This is the non-turning half of a helicopter's swashplate. Three servos push it up, down and aslant; it passes that motion to a turning ring. Datum: the centre of the ball on which it tilts by up to 10°.

- Inside: the ball's outer ring, 150 mm in diameter, from 27.5 mm below to 27.5 mm above.
- Outside: a bearing with a 170 mm bore, from 5.5 to 27.5 mm above. One flat cover, 140 to 180 mm in diameter, clamps both from the top.
- Servo rod ends: balls at 170 mm radius, 38 mm below, at 90°, 210° and 330°. Another, from the anti-rotation scissor, is at 270°. Each ball's inner face lies 13 mm closer to the middle than its centre, and an M10 bolt passes through it.
- The turning ring's lugs pass overhead, 12 mm below the datum.
- A 98 mm sleeve runs through the middle.

Each servo pushes 3 kN, 4.5 kN at peak. Five a year.

The servos must work below the turning lugs, while the bearing sits above the ball's centre. So the ring is a sleeve with its lugs at the bottom: a 24 mm plate centred 38 mm down, which leaves 14 mm under the turning ring.

At the lug's root, 70 mm from the rod end, peak load gives 4.5 kN × 70 mm / 5,700 mm³ = 55 MPa. The lugs widen from 28 mm at the end to 60 mm there, with 12 mm fillets. 7075-T6 keeps this moving part light and holds the M10 threads, 23 mm deep.

The bore is slightly under 150 mm for a press fit, and a 140 mm lip stops the ball's ring from below. That lip still clears the sleeve at full tilt. The bearing seats against a 180 mm shoulder. Six M5 threads on an 80 mm radius hold the cover. The rim between the two bearings ends at 26.5 mm above the datum, 1 mm under their tops. Bearings are made to width or narrower, the 170 mm one by up to 0.25 mm, so on a rim flush with them at 27.5 mm the cover would land on the rim and leave them that play. At 26.5 mm the 170 mm one stands at least 0.75 mm above the rim, and the screws, which pull between the two bearings, draw the cover down on both.

At five a year it is milled from plate.

CAD program (CadQuery, mm):

```python
"""Fixed ring."""

import math
import cadquery as cq

HOUSING_FIT = 0.04
SERVO_ANGLES = (90, 210, 330)
FIXED_R = 157
FIXED_DROP = 38
PITCH = {3: 0.5, 4: 0.7, 5: 0.8, 6: 1, 8: 1.25, 10: 1.5, 12: 1.75, 16: 2, 20: 2.5, 24: 3}


def polar(r, angle, z=0.0):
    return cq.Vector(r * math.cos(math.radians(angle)), r * math.sin(math.radians(angle)), z)


def tap(places, size, depth):
    """Blind tapped holes, drilled three pitches deeper than the thread."""
    return places.cboreHole(round(size - PITCH[size], 1), size, depth, depth + 3 * PITCH[size])


def star(hub, radius, half, angles, thickness):
    """A round plate with lugs whose flat ends lie at radius."""
    lug = (
        cq.Workplane("XY")
        .polyline([(hub - 22, -half - 22), (radius, -half), (radius, half), (hub - 22, half + 22)])
        .close()
        .extrude(thickness)
        .edges("|Z").edges(">X").fillet(4)
    )
    plate = cq.Workplane("XY").circle(hub).extrude(thickness)
    for a in angles:
        plate = plate.union(lug.rotate((0, 0, 0), (0, 0, 1), a))
    # the corners between hub and lugs, without the seam of the hub at y = 0
    return (
        plate.edges("|Z")
        .filter(lambda e: math.hypot(e.Center().x, e.Center().y) < hub + 10 and abs(e.Center().y) > 1)
        .fillet(12)
    )


FIXED_LUGS = [*SERVO_ANGLES, 270]
INNER_SCREWS = (80, 6)
RIM_Z = 26.5  # 1 mm under the tops of both bearings, so that the cover clamps them and not the rim

piece = (
    star(100, FIXED_R, 14, FIXED_LUGS, 24)
    .translate((0, 0, -FIXED_DROP - 12))
    .union(cq.Workplane("XY", origin=(0, 0, 12 - FIXED_DROP)).circle(180 / 2).extrude(5.5 - 12 + FIXED_DROP))
    .union(cq.Workplane("XY", origin=(0, 0, 5.5)).circle((170 + HOUSING_FIT) / 2).extrude(RIM_Z - 5.5))
)

rim = cq.Workplane("XY", origin=(0, 0, RIM_Z))
piece = piece.copyWorkplane(rim).cboreHole(140, 150 - 2 * HOUSING_FIT, RIM_Z + 27.5)
piece = tap(piece.copyWorkplane(rim).polarArray(INNER_SCREWS[0], 0, 360, INNER_SCREWS[1]), 5, 12)
for a in FIXED_LUGS:
    lug_end = cq.Plane(origin=polar(FIXED_R, a, -FIXED_DROP), xDir=(0, 0, 1), normal=polar(1, a))
    piece = tap(piece.copyWorkplane(cq.Workplane(lug_end)), 10, 23)

result = piece
```
